- One sheet of the core that carries the winding of a two-pole DC motor. 40 a motor, 2,000,000 a year.
- Outside: magnets with a 43 mm bore, 23 mm long, each spanning 138 degrees and giving about 0.41 mWb.
- Inside: a steel shaft with a knurled seat of 11.02 mm. The finished core is pressed on in one stroke.
- Winding: twelve coils of 30 turns, 0.45 mm wire, for a 12-bar commutator. Each coil gap holds 60 wires and a nylon liner up to 0.9 mm thick, and is wound by machine from outside.
- 2,850 rpm, so the field in the core turns over at about 48 Hz.
- The sheets must reach the press as one block, with no loose handling.

At two million a year, a progressive die is the only sensible tool, and it can also build the stack. Four half-sheared pegs, 1.5 mm across and 0.25 mm high, lock each sheet into the next. They sit on the tooth centrelines at 8.6 mm radius, where there is solid steel all round. With pegs on every sheet, the die would also lock each core to the next, and no block of 40 would come free. So the sheet has a second form, `end_sheet` in the program: the one at the peg end of each core, one in 40, has four 1.5 mm holes pierced right through in place of the pegs. Its neighbour's pegs lock into these holes, and it has none of its own to catch the next core. The die brings in the punches for the holes on every 40th stroke.

At 48 Hz, 0.5 mm sheet keeps eddy losses small, and 40 of them make 20 mm, inside the magnets' length. The outside is 42 mm, which leaves a 0.5 mm air gap.

Twelve bars ask for twelve slots. The teeth are parallel, 2.8 mm wide: 4.6 of them share a pole, so each carries 0.41 / 4.6 = 0.089 mWb through 56 mm², or 1.6 T. Wider teeth would take room from the copper. The slots have 0.6 mm corners for the liner, and 2 mm mouths through which the wire is laid.

The part in CadQuery (millimetres):

```python
"""Lamination."""

import math
import cadquery as cq


def polar(radius, angle):
    return (radius * math.cos(math.radians(angle)), radius * math.sin(math.radians(angle)))


SLOTS = 12
ROTOR_D = 42
SHEET_T = 0.5
TOOTH_W, SLOT_FROM, SLOT_TO, SLOT_MOUTH, SLOT_R = 2.8, 10.6, 19.5, 2, 0.6
INTERLOCK_D, INTERLOCK_H = 1.5, 0.25  # half-sheared pegs, which the die presses into the next sheet
INTERLOCKS_AT = [polar(8.6, 45 + turn) for turn in range(0, 360, 90)]
STACK_BORE = 11


def tan(angle):
    return math.tan(math.radians(angle))


def slot_corners():
    """The corners of the armature slot that lies along x, between two parallel-sided teeth."""
    lean = 180 / SLOTS
    half = [(x, x * tan(lean) - TOOTH_W / 2 / math.cos(math.radians(lean))) for x in (SLOT_FROM, SLOT_TO)]
    return [(x, -y) for x, y in half] + half[::-1]


def make_sheet():
    """A sheet with pegs."""
    mouth = cq.Workplane("XY").center(ROTOR_D / 2, 0).rect(ROTOR_D / 4, SLOT_MOUTH).extrude(SHEET_T)
    slot = (
        cq.Workplane("XY")
        .polyline(slot_corners())
        .close()
        .extrude(SHEET_T)
        .edges("|Z")
        .fillet(SLOT_R)
        .union(mouth)
    )

    sheet = cq.Workplane("XY").circle(ROTOR_D / 2).circle(STACK_BORE / 2).extrude(SHEET_T)
    for i in range(SLOTS):
        sheet = sheet.cut(slot.rotate((0, 0, 0), (0, 0, 1), i * 360 / SLOTS))

    interlocks = cq.Workplane("XY").pushPoints(INTERLOCKS_AT).circle(INTERLOCK_D / 2)
    pegs = interlocks.extrude(SHEET_T + INTERLOCK_H)
    sockets = cq.Workplane("XY").pushPoints(INTERLOCKS_AT).circle(INTERLOCK_D / 2).extrude(INTERLOCK_H)
    return sheet.union(pegs).cut(sockets)


result = make_sheet()
```
